Behind the piston of an air cylinder, a second rod runs out through the rear cover and carries an adjustable stop. Datum: its front face on the piston, in mm.

- Piston rod: enters with a 7.17 pilot 5 long, a 1.5 relief and an M7 x 1 stud 8 long; 7 N m clamp the piston with 5.1 kN.
- Rear cover: 10.08 bush, then a lip seal. Over the stroke the seal sweeps the rod up to 37.5.
- Stop sleeve: M8 x 0.75, threaded from 49 to 58.2 at full stroke. It moves 10 forward and must then come up against the rod, at 39.
- Lock nut behind the sleeve: 3.5 high.
- The rod must be held while the piston is clamped.
- Stop blow: about 2.5 kN.
- 1,500 a year.

The seal and the stop share this rod, so its length splits in two. The first 39 mm are ground to 9.96 mm, which covers the seal's path to 37.5 mm. The step down to the M8 x 0.75 thread is the sleeve's forward stop, and a short taper on it leads the seal on at assembly.

The thread runs on to 66.2 mm, 4.5 mm past the lock nut. Two flats at its end, 6 mm across, take a spanner.

I use tempered stainless 420, turned, ground and passivated. At the 6.9 mm thread relief, 2.5 kN makes 67 MPa.

The front is a 7.2 mm pilot seat, 5.5 mm deep, then M7 thread to 17 mm. The stud ends at 14.5 mm, so it can't bottom before the piston is clamped. The pilot, not the thread, lines up the two rods.

The model, in build123d:

```python
"""Tail rod."""

from math import radians, tan
from build123d import *

STROKE = 25
ADJUST = 10
SHORT_LEAD = 0.3
RUNNING = 0.04
DRILL_POINT = 140
COVER_T = 15
FRONT_SPIGOT = 4
YOKE_T = 12
YOKE_GAP = 1
ROD_D = 10
SHANK_D = 7.2
STUD_D = 7
STUD_PITCH = 1
PILOT_SEAT, TAIL_TAPPED, TAIL_DRILLED = 5.5, 17, 20
TAIL_THREAD_D = 8
TAIL_NECK_D = 6.9
TAIL_RELIEF = 1.2
TAIL_LEAD, TAIL_FLATS, TAIL_FLATS_L, TAIL_END = 0.5, 6, 4, 4.5
REAR_BUSH_L = 5.8
SEAL_SEAT = 4
SEAL_WALL = 1.2
PISTON_L = 13
CUSHION_SUNK = 1.7
CUSHION_PROUD = 1
OVERRUN = 0.5  # the front cushion stands this far clear at full stroke, and shares only a hard blow
SLEEVE_BARREL = 5.5
SLEEVE_HEX_L = 7.5
SLEEVE_NECK = 3.5
SLEEVE_L = SLEEVE_BARREL + SLEEVE_HEX_L + SLEEVE_NECK
SLEEVE_SINK = 7.3
BUFFER_T = 3
LOCK_H = 3.5
BODY_FRONT = YOKE_T + YOKE_GAP + COVER_T
PISTON_AT = BODY_FRONT + FRONT_SPIGOT + OVERRUN + STROKE + CUSHION_PROUD + PISTON_L / 2
CHAMBER_END = PISTON_AT + PISTON_L / 2 + CUSHION_PROUD
GLAND_L = REAR_BUSH_L + SEAL_SEAT + SEAL_WALL
SLEEVE_AT = CHAMBER_END + GLAND_L + STROKE + BUFFER_T
CLAMP_L = PISTON_L - 2 * CUSHION_SUNK
TAIL_AT = PISTON_AT + CLAMP_L / 2
TAIL_PLAIN = SLEEVE_AT + SLEEVE_SINK - ADJUST - TAIL_AT
TAIL_L = SLEEVE_AT + SLEEVE_L + LOCK_H + TAIL_END - TAIL_AT
DOWN = (Align.CENTER, Align.CENTER, Align.MAX)


def point_length(d):
    return d / 2 / tan(radians(DRILL_POINT / 2))


def section(*corners):
    """Half section of a round piece, from (diameter, z) corners."""
    with BuildSketch(Plane.XZ) as half:
        Polygon(*[(d / 2, z) for d, z in corners], align=None)
    return half.sketch


def hole(*steps, lead=0.0, pointed=False):
    """A stepped hole down from z = 0, from (diameter, depth) steps, with a chamfered mouth and a drill's point."""
    corners, top = [(0, 0), *([(steps[0][0] + 2 * lead, 0)] if lead else [])], lead
    for d, depth in steps:
        corners += [(d, -top), (d, -depth)]
        top = depth
    corners.append((0, -top - pointed * point_length(steps[-1][0])))
    with BuildPart() as cutter:
        revolve(section(*corners), Axis.Z)
    return cutter.part


def entries(points, z, outward=1):
    """Places for holes that enter an end face at z."""
    return [Plane((x, y, z), x_dir=(1, 0, 0), z_dir=(0, 0, outward)).location for x, y in points]


def drill(cutter, places):
    with Locations(*places):
        add(cutter, mode=Mode.SUBTRACT)


shaft = ROD_D - RUNNING
with BuildPart() as rod:
    revolve(section((0, 0), (shaft, 0), (shaft, TAIL_PLAIN - TAIL_LEAD), (shaft - 2 * TAIL_LEAD * tan(radians(30)), TAIL_PLAIN),
                    (TAIL_NECK_D, TAIL_PLAIN), (TAIL_NECK_D, TAIL_PLAIN + TAIL_RELIEF), (TAIL_THREAD_D, TAIL_PLAIN + TAIL_RELIEF),
                    (TAIL_THREAD_D, TAIL_L - (TAIL_THREAD_D - TAIL_NECK_D) / 2), (TAIL_NECK_D, TAIL_L), (0, TAIL_L)), Axis.Z)
    drill(hole((SHANK_D, PILOT_SEAT), (STUD_D, TAIL_TAPPED), (STUD_D - STUD_PITCH, TAIL_DRILLED), lead=SHORT_LEAD, pointed=True), entries([(0, 0)], 0, -1))
    with Locations(*[(0, side * (TAIL_FLATS + ROD_D) / 2, TAIL_L) for side in (-1, 1)]):
        Box(ROD_D, ROD_D, TAIL_FLATS_L, align=DOWN, mode=Mode.SUBTRACT)

result = rod.part
```
